Rear end of a motor, with bearing, brake and encoder. Depths run rearward from the frame joint; angles are seen from behind.

- Frame: 179 across, corners notched; bore 166 H7, 7.5 deep, O-ring 160 x 2; M10 threads on a 181 circle at 30°, 120°, 210°, 300°.
- Steel bearing sleeve: 68.09 outside, depth 32 to 56; 915 N radial.
- Motor shaft: behind the bearing a 10 mm stub, depth 55 to 70, which drives the encoder.
- Brake: 146 across, rear face at 42, with a 76.5 recess from 31.5; M5 screws on a 131 circle at 0°, 120°, 240°, reaching 50; 47 N m.
- Brake plug: on top, depth 11 to 37, reached from above.
- Encoder: M3 screws on a 72 circle at 0°, 180°, 215°, seat at 64; its 30 mm nose reaches forward to 60.5, and its 15 mm shaft to 59.
- Encoder cover: joint at 60, 97 across with a 43 wide pad reaching 66.2 up, bore 83.4, M4 screws on a 106 circle at 45°, 135°, 225°, 315°.
- Coolant splash; 4,000 a year.

This much shape at 4,000 a year calls for a die casting in A380. One slide forms the window over the brake plug, which is finished to 29 x 24 mm in a pad for a lid.

The bearing's boss is 75 mm across, so it fits into the brake's 76.5 recess and the two share 10 mm of length. The sleeve is pressed into a 68 mm bore with 0.09 of interference.

The brake rests on three machined seats at 42, and lugs turned to 146.05 centre it. Four corner bosses take the M10 heads, also at 42. They are cored to a 6 mm floor, so they don't become thick lumps beside a drum wall of about 6.

The front register is 165.98 across and carries the O-ring's groove. Behind, an 83 mm pilot centres the encoder cover, and a 40 mm hole passes the motor shaft's stub and clears the encoder's 15 mm shaft, which reaches 1 mm into it. The encoder's nose stops 0.5 mm behind that hole, in a recess inside the pilot.

The part in CadQuery (millimetres):

```python
"""Rear housing. z = 0 is the frame joint, with z toward the rear and y upward.

A name that ends in _AT is a depth behind the motor's mounting face, which lies 110 in front of that joint.
"""

import math
import cadquery as cq

STOCK = 0.5  # on cast faces that are machined
DRAFT = 1
CORE_DRAFT = 2.5
LEAD_IN = 0.5
TAP_DRILL = {2: 1.6, 2.5: 2.05, 3: 2.5, 4: 3.3, 5: 4.2, 10: 8.5, 12: 10.2}
CLEAR = {2: 2.2, 2.5: 2.7, 3: 3.4, 4: 4.5, 5: 5.5, 10: 11}
POINT = 140  # carbide drills


def polar(radius, angle):
    return radius * math.cos(math.radians(angle)), radius * math.sin(math.radians(angle))


def ring_of(circle, count, start=0):
    return [polar(circle / 2, start + 360 / count * k) for k in range(count)]


def corners(x, y):
    return [(x, y), (-x, y), (-x, -y), (x, -y)]


FLANGE_T = 18
BOLT_HOLES = ring_of(181, 4, 30)  # M10, into the frame
RIM = 3
POCKETS_FROM = 167.6
CORE_R = 1.2
REGISTER, REGISTER_PLAY, REGISTER_H, REGISTER_IN = 166, 0.02, 7, 159  # H7/h7 in the frame: it holds this bearing in line with the one at the motor's front
O_FLOOR = 163
O_GROOVE = 2.65
O_LAND = 2.2
REAR_BEARING, REAR_BEARING_AT = (30, 62, 16, 40.3, 52), 145  # 6206
FRAME_AT, FRAME_L = FLANGE_T, 92
HALF, SHOULDER, SLOPE = 89.5, 55, 66  # to the sides, to the notches, to the ends of a notch's slope
FINS = 15
FIN_PITCH = 7.5
HOUSING_AT = FRAME_AT + FRAME_L
PLATE_T, DRUM, DRUM_KNEE, DRUM_END, HOUSING_L, HOUSING_WALL = 5, 170.2, 36, 154, 50, 5
BOSS_L, BOSS_IN, BOSS_END, BLOCK_OUT, BLEND = 42, 28, 6, 45.5, 2.4
REAR_FINS, REAR_FIN_T, REAR_FIN_END, REAR_FIN_DRAFT = 11, 3, 165, 0.75
PAD_W, PAD_L, LID_SEAT = 48, 44.5, 90.5
LID_MID = 24
LID_W = 46
LID_SCREWS, LID_THREAD = corners(14.8, 17.5), (3, 8.2, 9.5)
WINDOW_W, WINDOW_L, WINDOW_R, WINDOW_DEEP = 24, 29, 4.5, 15
NECK_L, COVER_PILOT, COVER_PILOT_IN, COVER_PILOT_H, NECK_HOLE = 60, 83, 76, 4, 40
BEARING_BOSS = 75
LINER_OUT = 68
LINER_FRONT = 32
LINER_LIP = 2.2
REAR_WAVE = (61.2, 52.3, 0.7, 2.8)
WAVE_AT = REAR_BEARING_AT + REAR_BEARING[2]
LINER_BACK = WAVE_AT + REAR_WAVE[3] + LINER_LIP - HOUSING_AT
BRAKE = 146
BRAKE_AT = 126
BRAKE_L = 26
BRAKE_CIRCLE = 131
BRAKE_SEAT = BRAKE_AT + BRAKE_L - HOUSING_AT
BRAKE_MOUNTS = ring_of(BRAKE_CIRCLE, 3)
BRAKE_THREAD = (5, 9.2, 11)
COVER = 89
COVER_COLLAR = 97
COVER_SCREWS = ring_of(106, 4, 45)
COVER_LUG = 11
COVER_THREAD = (4, 8.4, 10)
TOWER_W = 43
TOWER_TOP = 66.2
TETHER_CIRCLE = 72
SHIELD_TURN = 215
TETHER_WINGS = ring_of(TETHER_CIRCLE, 2)
TETHER_THREAD = (3, 6.6, 7.8)
SHIELD_SCREW = polar(TETHER_CIRCLE / 2, SHIELD_TURN)


def outline(points):
    """A closed sketch through (x, y) or (x, y, corner radius)."""
    sketch = cq.Sketch().face(cq.Wire.makePolygon([cq.Vector(*p[:2]) for p in points], close=True))
    for x, y, radius in (p for p in points if len(p) == 3):
        sketch = sketch.vertices(cq.selectors.NearestToPointSelector((x, y, 0))).fillet(radius).reset()
    return sketch


def turned(points):
    """A turned shape, through (diameter, z) or (diameter, z, corner radius)."""
    profile = outline([(p[0] / 2, *p[1:]) for p in points])
    return cq.Workplane("XZ").placeSketch(profile).revolve(360, (0, 0, 0), (0, 1, 0))


def level(z):
    return cq.Workplane("XY", origin=(0, 0, z))


def spun(shape, angle):
    return shape.rotate((0, 0, 0), (0, 0, 1), angle)


def narrower(length, draft):
    """What a diameter loses over a drafted length."""
    return 2 * length * math.tan(math.radians(draft))


def tapped(size, thread, drill):
    """A blind tapped hole from z = 0 toward +z, with the drill's point."""
    d = TAP_DRILL[size]
    return turned([(0, 0), (size, 0), (size, thread), (d, thread), (d, drill), (0, drill + d / 2 / math.tan(math.radians(POINT / 2)))])


def pin(d, deep, draft=CORE_DRAFT):
    """A tapered core pin or boss from z = 0 toward +z."""
    return turned([(0, 0), (d, 0), (d - narrower(deep, draft), deep), (0, deep)])


def drafted(sketch, top, radius):
    """A boss that narrows from the cast joint face to its top, and is rounded at its end."""
    return level(-STOCK).placeSketch(sketch).extrude(top + STOCK, taper=DRAFT).edges(">Z").fillet(radius)


def up(tool, points, z):
    """The tool at each point, toward +z."""
    return cq.Workplane(obj=cq.Compound.makeCompound([tool.val().moved(cq.Location((x, y, z))) for x, y in points]))


def down(tool, points, z):
    """The tool at each point, toward -z."""
    return up(tool.rotate((0, 0, 0), (1, 0, 0), 180), points, z)


def into_top(tool, height):
    """The tool turned to point down from a face on top of the housing, with its x toward the rear."""
    plane = cq.Plane(origin=(0, height, LID_MID), xDir=(0, 0, 1), normal=(0, -1, 0))
    return cq.Workplane(obj=tool.val().moved(cq.Location(plane)))


def rounded(length, width, radius):
    return cq.Sketch().rect(length, width).vertices().fillet(radius)


SWING = 244  # clears the housing's corners


def cross():
    """The outline that frame and rear housing share: a square with a notch in each corner."""
    quarter = [(HALF, SHOULDER, 1.2), (SLOPE, SHOULDER), (SHOULDER, SLOPE), (SHOULDER, HALF, 1.2)]
    turns = [(1, 0), (0, 1), (-1, 0), (0, -1)]
    return outline([(c * p[0] - s * p[1], s * p[0] + c * p[1], *p[2:]) for c, s in turns for p in quarter])


def keyhole(more=0):
    """The outline of the joint between rear housing and encoder cover."""
    width, top, lug = TOWER_W + 2 * more, TOWER_TOP + more, COVER_LUG + 2 * more
    tower = cq.Workplane("XY").moveTo(0, top / 2).rect(width, top).extrude(1).edges("|Z and >Y").fillet(1.5)
    lugs = cq.Workplane("XY").slot2D(2 * math.hypot(*COVER_SCREWS[0]) + lug, lug).extrude(1)
    plate = cq.Workplane("XY").circle(COVER_COLLAR / 2 + more).extrude(1).union(tower)
    plate = plate.union(spun(lugs, 45)).union(spun(lugs, 135))
    return plate.faces("<Z").wires().toPending()


WINDOW_WEB = REGISTER_IN / 2 + 1.5
HOUSING_SEAT = [(BRAKE + 1.05, BRAKE_SEAT - 5), (BRAKE + 0.05, BRAKE_SEAT - 4.5), (BRAKE + 0.05, BRAKE_SEAT), (BRAKE_CIRCLE - 16, BRAKE_SEAT)]
HOUSING_BORE = [(LINER_OUT + 2, LINER_FRONT - LEAD_IN), (LINER_OUT, LINER_FRONT + LEAD_IN), (LINER_OUT, LINER_BACK), (NECK_HOLE, LINER_BACK), (NECK_HOLE, NECK_L + COVER_PILOT_H + 1)]
HOUSING_PILOT = [(COVER_PILOT - 1, NECK_L + COVER_PILOT_H), (COVER_PILOT, NECK_L + COVER_PILOT_H - LEAD_IN), (COVER_PILOT, NECK_L)]


def window_core():
    """What the slide forms under the lid, down to a web: the window, a recess on each side, and leads for the threads."""
    height = LID_SEAT + 1.2
    window = level(0).placeSketch(rounded(WINDOW_L - 0.8, WINDOW_W - 0.8, WINDOW_R)).extrude(height - WINDOW_WEB, taper=3)
    recess = level(0).placeSketch(rounded(WINDOW_L - 9, LID_W - 6, 2)).extrude(height - WINDOW_WEB, taper=3)
    leads = up(pin(TAP_DRILL[3], 8.5, 2), LID_SCREWS, 0)
    return into_top(window.union(recess).union(leads), height)


def joint_pocket(x0, x1, y1, r=CORE_R):
    """The outline of a cored pocket in the joint face, between the register and the rim."""

    def inner(x):
        return x, math.sqrt((POCKETS_FROM / 2 + r) ** 2 - x**2)

    return (
        level(-STOCK)
        .moveTo(x0 + r, y1 - r)
        .lineTo(*inner(x0 + r))
        .threePointArc(inner((x0 + x1) / 2), inner(x1 - r))
        .lineTo(x1 - r, y1 - r)
        .close()
        .offset2D(r)
    )


def housing_casting():
    face, tip, floor = -STOCK, -REGISTER_H - STOCK, HOUSING_L - HOUSING_WALL
    pilot_end, pad_top = NECK_L + COVER_PILOT_H + STOCK, LID_SEAT + 1.1
    fins = (
        level(PLATE_T - 1)
        .pushPoints([(side * 72, side * FIN_PITCH * (k - (FINS - 1) / 2)) for side in (1, -1) for k in range(REAR_FINS)])
        .rect(44, REAR_FIN_T)
        .extrude(HOUSING_L - PLATE_T + 1, taper=REAR_FIN_DRAFT)
        .intersect(turned([(0, 0), (2 * HALF - 0.6, 0), (2 * HALF - 1.8, DRUM_KNEE), (REAR_FIN_END, HOUSING_L), (0, HOUSING_L)]))
    )
    casting = (
        level(face)
        .placeSketch(cross())
        .extrude(PLATE_T - face, taper=DRAFT)
        .union(turned([(0, 0), (REGISTER + 1.2, 0), (REGISTER + 0.8, tip), (0, tip)]))
        .union(turned([(0, PLATE_T - 1), (DRUM, PLATE_T - 1), (DRUM - narrower(DRUM_KNEE - PLATE_T, DRAFT), DRUM_KNEE), (DRUM_END, HOUSING_L), (0, HOUSING_L)]))
    )
    # bolt bosses
    boss = drafted(outline([(SHOULDER + 1, BOSS_IN), (HALF, BOSS_IN, BLEND), (HALF, SHOULDER, BLEND), (SHOULDER + 1, SHOULDER)]), BOSS_L, 1.2)
    for k in range(4):
        casting = casting.union(spun(boss, 90 * k))
    block = drafted(outline([(BOSS_IN, SHOULDER), (BLOCK_OUT, SHOULDER), (BLOCK_OUT, HALF, BLEND), (BOSS_IN, HALF, BLEND)]), HOUSING_L - 0.5, 1.2)
    pad = drafted(outline([(-PAD_W / 2, SHOULDER), (PAD_W / 2, SHOULDER), (PAD_W / 2, pad_top), (-PAD_W / 2, pad_top)]), PAD_L, 0.6)
    casting = casting.union(block).union(pad).union(fins)

    # the neck that carries the encoder
    neck = keyhole(0.4).extrude(NECK_L + STOCK - HOUSING_L + 1, taper=1.5, combine=False).translate((0, 0, HOUSING_L - 1))
    casting = casting.union(neck).union(turned([(0, NECK_L), (COVER_PILOT + 1.2, NECK_L), (COVER_PILOT + 0.8, pilot_end), (0, pilot_end)]))
    loss = narrower(pilot_end - NECK_L, 4)
    pilot_core = turned([(0, NECK_L), (COVER_PILOT_IN - loss, NECK_L), (COVER_PILOT_IN, pilot_end), (0, pilot_end)])
    wing = level(NECK_L).moveTo(TETHER_CIRCLE / 2, 0).slot2D(1 + 6.4 + loss, 6.4 + loss).extrude(pilot_end - NECK_L, taper=4)
    for turn in (0, 180, SHIELD_TURN):
        pilot_core = pilot_core.cut(spun(wing, turn))
    tower_core = (
        level(NECK_L + STOCK)
        .placeSketch(outline([(-17.5, 49, 2), (17.5, 49, 2), (17.5, 62, 2), (-17.5, 62, 2)]))
        .extrude(10, taper=3)
        .mirror("XY", (0, 0, NECK_L + STOCK))
    )
    casting = casting.cut(pilot_core).cut(tower_core)
    casting = casting.union(up(pin(11.5, 7.5, 5), BRAKE_MOUNTS, HOUSING_L - 1))
    # a hollow boss for the sprue, drilled out later
    casting = casting.union(pin(NECK_HOLE - 16, COVER_PILOT_H + 1, 5).translate((0, 0, NECK_L - 1)))

    # the brake's room, the bearing boss, and ribs with the brake's seats
    casting = casting.cut(
        turned([(0, tip - 1), (REGISTER_IN, tip - 1), (REGISTER_IN - 1.5, DRUM_KNEE - 1.5, 3), (DRUM_END - 7.6, floor, 3), (COVER + 1, floor, 2), (COVER - 0.4, LINER_BACK, 1.5),
                (BEARING_BOSS + 1.6, LINER_BACK, 1.5), (BEARING_BOSS, LINER_FRONT), (LINER_OUT - 0.6, LINER_FRONT), (LINER_OUT - 1.8, LINER_BACK - STOCK, 1),
                (NECK_HOLE - 22, LINER_BACK - STOCK), (NECK_HOLE - 24, NECK_L), (0, NECK_L)])
    )
    # a recess under the block
    recess = (
        level(DRUM_KNEE - 3)
        .placeSketch(outline([(BOSS_IN + RIM, 45), (BLOCK_OUT - RIM, 45), (BLOCK_OUT - RIM, HALF), (BOSS_IN + RIM, HALF)]))
        .extrude(floor - DRUM_KNEE + 3, taper=3)
        .intersect(pin(REGISTER_IN - 1.6, floor - DRUM_KNEE + 3, 3).translate((0, 0, DRUM_KNEE - 3)))
    )
    casting = casting.cut(recess)
    for start, end, root in ((BEARING_BOSS / 2 - 1, COVER / 2 + 3, LINER_BACK + 1), (COVER / 2, BRAKE / 2 + 2.5, floor + 1)):
        ribs = (
            level(BRAKE_SEAT + 0.8)
            .polarArray((start + end) / 2, 0, 360, 6)
            .rect(end - start, 2.6)
            .extrude(root - BRAKE_SEAT - 0.8, taper=-2)
        )
        casting = casting.union(ribs)
    casting = casting.union(down(pin(11.5, floor + 1 - BRAKE_SEAT + STOCK, 3), BRAKE_MOUNTS, floor + 1))
    # lugs that centre the brake
    lugs = (
        level(floor)
        .polarArray(75, 0, 360, 3)
        .rect(20, 5)
        .extrude(floor - BRAKE_SEAT + 6, taper=3)
        .mirror("XY", (0, 0, floor))
    )
    lug_ring = turned([(BRAKE - 1.4, floor), (BRAKE - 0.6, BRAKE_SEAT - 5), (REGISTER_IN + 2, BRAKE_SEAT - 5), (DRUM_END - 2, floor)])
    casting = casting.union(lug_ring.intersect(lugs))

    # cores that keep the walls even
    boss_core = joint_pocket(RIM - SHOULDER, -BOSS_IN - RIM, HALF - RIM).extrude(BOSS_L - BOSS_END - face, taper=1.5)
    for k in range(4):
        casting = casting.cut(spun(boss_core, 90 * k))
    return (
        casting.cut(joint_pocket(BOSS_IN + RIM, BLOCK_OUT - RIM, HALF - RIM, 2).extrude(HOUSING_L - 4 - face, taper=1.5))
        .cut(joint_pocket(RIM - PAD_W / 2, PAD_W / 2 - RIM, HALF - 2).extrude(PLATE_T - face, taper=4))
        .cut(up(pin(TAP_DRILL[5] - 0.2, BRAKE_THREAD[2]), BRAKE_MOUNTS, BRAKE_SEAT - STOCK))
        .cut(down(pin(TAP_DRILL[4] - 0.1, COVER_THREAD[2], 2), COVER_SCREWS, NECK_L + STOCK))
        .cut(window_core())
    )


neck = NECK_L + COVER_PILOT_H
register = REGISTER - REGISTER_PLAY
housing = (
    housing_casting()
    # the register with its lead-in, the joint face and the O-ring's groove
    .cut(turned([(0, -REGISTER_H), (register - 0.6, -REGISTER_H), (register, LEAD_IN - REGISTER_H), (register, 0), (SWING, 0), (SWING, -10), (0, -10)]))
    .cut(turned([(REGISTER + 1, -O_LAND), (O_FLOOR, -O_LAND), (O_FLOOR, -O_LAND - O_GROOVE), (REGISTER + 1, -O_LAND - O_GROOVE)]))
    .cut(turned([*HOUSING_SEAT, (HOUSING_SEAT[-1][0], HOUSING_SEAT[0][1])]))
    .cut(turned([(0, HOUSING_BORE[0][1]), *HOUSING_BORE, (0, HOUSING_BORE[-1][1])]))
    .cut(turned([(0, neck), *HOUSING_PILOT, (SWING, NECK_L), (SWING, neck + 2), (0, neck + 2)]))
    # the lid's seat, the window and the lid's threads
    .cut(cq.Workplane("XY").box(PAD_W + 2, 3, 2 * HOUSING_L + 10, centered=(True, False, True)).translate((0, LID_SEAT, LID_MID)))
    .cut(into_top(level(0).placeSketch(rounded(WINDOW_L, WINDOW_W, WINDOW_R)).extrude(WINDOW_DEEP), LID_SEAT))
    .cut(into_top(up(tapped(*LID_THREAD), LID_SCREWS, 0), LID_SEAT))
    .copyWorkplane(level(BOSS_L))
    .pushPoints(BOLT_HOLES)
    .hole(CLEAR[10], BOSS_END + 1)
    .cut(up(tapped(*BRAKE_THREAD), BRAKE_MOUNTS, BRAKE_SEAT))
    .cut(down(tapped(*COVER_THREAD), COVER_SCREWS, NECK_L))
    .cut(down(tapped(*TETHER_THREAD), [*TETHER_WINGS, SHIELD_SCREW], neck))
)

result = housing
```
